- Job: tie the two side plates of a tracked mower together, low down at the rear, where the track beams end.
- The plates are upright, parallel and 5 mm thick, with inner faces 623 mm apart. The tie meets both squarely, centred on one point of each plate; that point is the datum.
- Room round the datum: 30 mm ahead (a moving deck), 22 mm behind and 18 mm below (the plates' edges).
- Load: in a 3 g bump each track pushes up with 2.2 kN, 93 mm outside its plate. Assume the tie takes all of that bending, about 200 N·m.
- Wet grass, mud and rain. It is coated together with the welded frame.
- 300 a year.

The load is bending in the upright plane, and the 18 mm below the datum is the tightest limit, so I use 30 × 30 × 2 mm square tube in S235. Its section modulus is (30⁴ − 26⁴) / (6 × 30) = 1,961 mm³, or about 1,600 after the corner radii and the vent hole, so 200 N·m gives about 125 MPa against a yield of 235. It keeps 15 mm to each side of the datum, inside every limit.

Square saw cuts at 623 mm let both ends butt on the plates for welding. That seals the tube, so a 5 mm hole in the middle of the underside vents it during welding and coating, and later drains it. It needs nothing else: no end plates and no brackets.

The model, in build123d:

```python
"""Rear tube."""

from build123d import *

PLATE_X = 311.5
CROSS, CROSS_WALL, VENT_HOLE = 30, 2, 5  # square cross tubes


def at_z(z):
    return Plane.XY.offset(z)


def holes(plane, points, diameter, reach=15):
    """Holes through the part in hand, reaching to both sides of a plane."""
    discs = [plane * Face(Wire.make_circle(diameter / 2, Plane((u, v, 0)))) for u, v in points]
    extrude(discs, amount=reach, both=True, mode=Mode.SUBTRACT)


REAR_TUBE_L = 2 * PLATE_X
length = REAR_TUBE_L

with BuildPart() as p:
    with BuildSketch(Plane.YZ):
        RectangleRounded(CROSS, CROSS, 2 * CROSS_WALL)
        RectangleRounded(CROSS - 2 * CROSS_WALL, CROSS - 2 * CROSS_WALL, CROSS_WALL, mode=Mode.SUBTRACT)
    extrude(amount=length / 2, both=True)
    holes(at_z(-CROSS / 2), [(0, 0)], VENT_HOLE, 5)  # vent and drain

result = p.part
```
